A polishing robot's arm stands on a welded steel column, 300 mm square outside with a 10 mm wall, and this part closes the column's top and carries the arm. The arm's foot is 338 mm across. It is held by four M16 bolts on a 258 mm square, which reach 22 mm below its underside, and located by two 10 mm dowels 304 mm apart on the centre line, which stand 10 mm into the foot. An O-ring of 324 mm mean diameter under the foot must seal against dust. When the arm runs into its stops, it twists the joint with up to 4.6 kN·m and tilts it with about 3.1 kN·m.

The plate must weld to the column, hold deep threads and stay flat under an O-ring. It is S235, 376 mm square, so it stands 38 mm out from the column all round and leaves room for the weld. The upper face is milled after welding, which would otherwise leave it warped.

Tilting pulls two bolts with 3,100 / (2 × 0.258) = 6 kN each, little for M16. The threads are 28 mm deep. With the drill's run-out the holes end at about 36.5 mm, so at 39 mm thickness they stay closed below. They lie 182 mm from the centre, outside the O-ring. The only holes inside it are the two reamed dowel seats, 14 mm deep and blind, so no dust path opens into the foot. Four 18 mm through holes on a 324 mm square and four spare M6 threads near the corners complete the plate.

The model, in build123d:

```python
"""Top plate."""

import math
from collections import namedtuple
from build123d import *

PITCH = {3: 0.5, 4: 0.7, 5: 0.8, 6: 1, 8: 1.25, 10: 1.5, 12: 1.75, 14: 2, 16: 2}
Holes = namedtuple("Holes", "places d depth kind through sunk pitch point", defaults=("plain", True, None, None, 140))


def up(z, x=0, y=0):
    return Plane((x, y, z), (1, 0, 0), (0, 0, 1))


def polar(r, angle):
    return r * math.cos(math.radians(angle)), r * math.sin(math.radians(angle))


def spots(plane, *points):
    return [Plane(plane.from_local_coords(p), plane.x_dir, plane.z_dir) for p in points]


def bolt_circle(plane, d, count, start=None):
    start = 180 / count if start is None else start
    return spots(plane, *(polar(d / 2, start + 360 * k / count) for k in range(count)))


def corners(plane, a, b):
    return spots(plane, (a / 2, b / 2), (-a / 2, b / 2), (-a / 2, -b / 2), (a / 2, -b / 2))


def tapped(places, d, depth, through=False, pitch=None):
    return Holes(places, d, depth, "tap", through, None, pitch or PITCH[d])


def reamed(places, d, depth, through=False):
    return Holes(places, d, depth, "ream", through)


def drill_depth(holes):
    """How deep the full diameter of the drill goes under a blind thread or dowel seat."""
    return holes.depth + (3 * holes.pitch if holes.kind == "tap" else 1.5)


def core_size(holes):
    return {"tap": round((holes.d - (holes.pitch or 0)) * 10 + 0.01) / 10, "ream": holes.d - 0.2, "plain": holes.d}[holes.kind]


def outline(points):
    """A flat face through (x, y, corner radius) points."""
    with BuildSketch() as sketch:
        Polygon(*(p[:2] for p in points), align=None)
        for x, y, *radius in points:
            if radius and radius[0]:
                fillet(sketch.vertices().sort_by_distance((x, y, 0))[0], radius[0])
    face = sketch.face()
    return face if face.normal_at().Z > 0 else -face


def spun(points, plane=Plane.XY):
    """A body of revolution about the plane's z, through (radius, height, corner radius) points."""
    with BuildPart() as part:
        revolve(Plane(plane.origin, plane.x_dir, -plane.y_dir) * outline(points), Axis(plane.origin, plane.z_dir))
    return part.part


def cut(*solids):
    add(list(solids), mode=Mode.SUBTRACT)


def drill(*patterns):
    """Sinks patterns of holes into the part that is being built."""
    for holes in patterns:
        r, core = holes.d / 2, core_size(holes) / 2
        mouth = [(0, 0), (holes.sunk[0] / 2, 0), (holes.sunk[0] / 2, -holes.sunk[1]), (r, -holes.sunk[1])] if holes.sunk else [(0, 0), (r, 0)]
        deep = drill_depth(holes)
        end = [(0, -holes.depth)] if holes.through else [(core, -holes.depth), (core, -deep), (0, -deep - core / math.tan(math.radians(holes.point / 2)))]
        tool = spun([*mouth, (r, -holes.depth), *end])
        cut(*(place * tool for place in holes.places))


TOP_W, TOP_T, TOP_R = 376, 39, 6
FOOT_SPACING, BASE_DOWEL_SPACING = 258, 304
TOP_TAPS = tapped(corners(up(TOP_T), FOOT_SPACING, FOOT_SPACING), 16, 28)
TOP_HOLES = Holes(corners(up(TOP_T), 324, 324), 18, TOP_T)
TOP_SPARES = tapped(corners(up(TOP_T), 350, 350), 6, 12)
TOP_DOWELS = reamed(bolt_circle(up(TOP_T), BASE_DOWEL_SPACING, 2, 0), 10, 14)

with BuildPart() as part:
    with BuildSketch():
        RectangleRounded(TOP_W, TOP_W, TOP_R)
    extrude(amount=TOP_T)
    drill(TOP_TAPS, TOP_HOLES, TOP_SPARES, TOP_DOWELS)

result = part.part
```
